Please close the outer end of a joint motor. Your part carries the rotor's rear bearing, a brake and the driver board's posts. Datum is the motor housing's end face, outward positive.

- Housing: 106 mm across, bore 88 H7. The winding ends at −2.5 mm.
- Bearing: 15 × 24 × 5 mm, from −2 to 3 mm, with a 0.6 mm wave spring outside it.
- Shaft: its 12 mm brake seat starts at 5 mm.
- Brake: 56 mm across, 1.3 N m, three M3 screws on a 49 mm circle, from 60°.
- Board posts: four M3 on 92 mm, from 45°.
- Tie bolts: six M4 on 97 mm, from 0°.
- Motor leads: four of 2 mm, side by side over 15 mm, 36 mm off the axis at 270°.

The rotor turns at up to 3,000 rpm with a 0.5 mm air gap. We need 240 a year.

A 0.5 mm air gap leaves little room for a rotor that runs off centre. The spigot that finds the housing and the 24 H7 bearing seat are therefore turned from bar in one chucking. The spigot is 87.97 mm across and only 2 mm long, which keeps it 0.5 mm off the winding.

The flange is 6 mm thick. That puts the brake's face 1 mm past the start of its seat on the shaft, and leaves 2.4 mm of metal over the wave spring. The shaft passes through a 20 mm hole.

Brake torque is no burden: 1.3 N m on three screws at 24.5 mm is 18 N each, so M3 threads in 6061 will do.

Bolt circles and a 26 × 7 mm slot for the leads are cut on the mill. The slot's inner edge clears the brake by 4.5 mm.

The part in build123d (millimetres):

```python
"""End plate. z runs outward along the rotor's axis; the brief's datum, the motor housing's end face, lies at z = 87."""

import math
from build123d import *

FIT = 0.03
CLEAR = {3: 3.4, 4: 4.5, 5: 5.5, 6: 6.6, 8: 9, 10: 11}
CASE_D = 106
MOTOR_END = 87
END_PLATE_TOP = 93
TIE_BOLTS = (6, 97, 0)
BRAKE_BOLTS = (3, 49, 60)
BOARD_BOLTS = (4, 92, 45)
LEAD_SLOT, LEAD_Y = (26, 7), -36
STATOR_D = 88
REAR_BEARING = (15, 24, 85)
BEARING_T = 5
WAVE_T = 0.6
LOW = (Align.CENTER, Align.CENTER, Align.MIN)
CUT = Mode.SUBTRACT


def face(normal, at):
    """The face square to an axis at that coordinate, looking along normal; its points are given in the two other axes."""
    k, sign = "xyz".index(normal[1]), 1 if normal[0] == "+" else -1
    spot = lambda u, v: [u, v][:k] + [at] + [u, v][k:]
    return lambda points: [Plane(spot(*p), z_dir=[sign * (i == k) for i in range(3)]).location for p in points]


def circle_of(count, circle, first):
    return [(circle / 2 * math.cos(a), circle / 2 * math.sin(a)) for a in (math.radians(first + 360 * k / count) for k in range(count))]


def drill(places, d, depth):
    with Locations(*[p * Pos(0, 0, -depth) for p in places]):
        Cylinder(d / 2, depth + 0.5, align=LOW, mode=CUT)


def cornered(points, plane=Plane.XY):
    """A polygon; a corner (x, y, radius) is rounded."""
    with BuildSketch() as s:
        with BuildLine():
            Polyline(*[p[:2] for p in points], close=True)
        make_face()
        for x, y, radius in (p for p in points if len(p) == 3):
            fillet(s.vertices().sort_by_distance((x, y, 0))[0], radius)
    return plane * s.sketch


def chamfered(points):
    """The corners (radius, z) of a turned outline; a corner (radius, z, size) is chamfered."""
    out = []
    for before, p, after in zip(points[-1:] + points, points, points[1:] + points[:1]):
        toward = lambda q: tuple(a + (b - a) * p[2] / math.dist(p[:2], q[:2]) for a, b in zip(p[:2], q[:2]))
        out += [toward(before), toward(after)] if len(p) == 3 else [p]
    return out


def half_section(points):
    return cornered(chamfered(points), Plane.XZ)


def slot(x0, x1, w, plane=Plane.XY):
    with BuildSketch() as s:
        with Locations(((x0 + x1) / 2, 0)):
            SlotOverall(x1 - x0, w)
    return plane * s.sketch


def level(z, x=0, y=0):
    return Plane((x, y, z))


END_PLATE = [(REAR_BEARING[1] / 2, REAR_BEARING[2], 0.3), (STATOR_D / 2 - FIT / 2, REAR_BEARING[2], 0.4), (STATOR_D / 2 - FIT / 2, MOTOR_END), (CASE_D / 2, MOTOR_END, 0.4),
             (CASE_D / 2, END_PLATE_TOP, 0.4), (10, END_PLATE_TOP), (10, REAR_BEARING[2] + BEARING_T + WAVE_T), (REAR_BEARING[1] / 2, REAR_BEARING[2] + BEARING_T + WAVE_T)]

top, thickness = face("+z", END_PLATE_TOP), END_PLATE_TOP - REAR_BEARING[2]
with BuildPart() as p:
    revolve(half_section(END_PLATE), Axis.Z)
    drill(top(circle_of(*TIE_BOLTS)), CLEAR[4], thickness)
    drill(top(circle_of(*BRAKE_BOLTS) + circle_of(*BOARD_BOLTS)), 3, thickness)
    extrude(slot(-LEAD_SLOT[0] / 2, LEAD_SLOT[0] / 2, LEAD_SLOT[1], level(END_PLATE_TOP, y=LEAD_Y)), -thickness, mode=CUT)

result = p.part
```
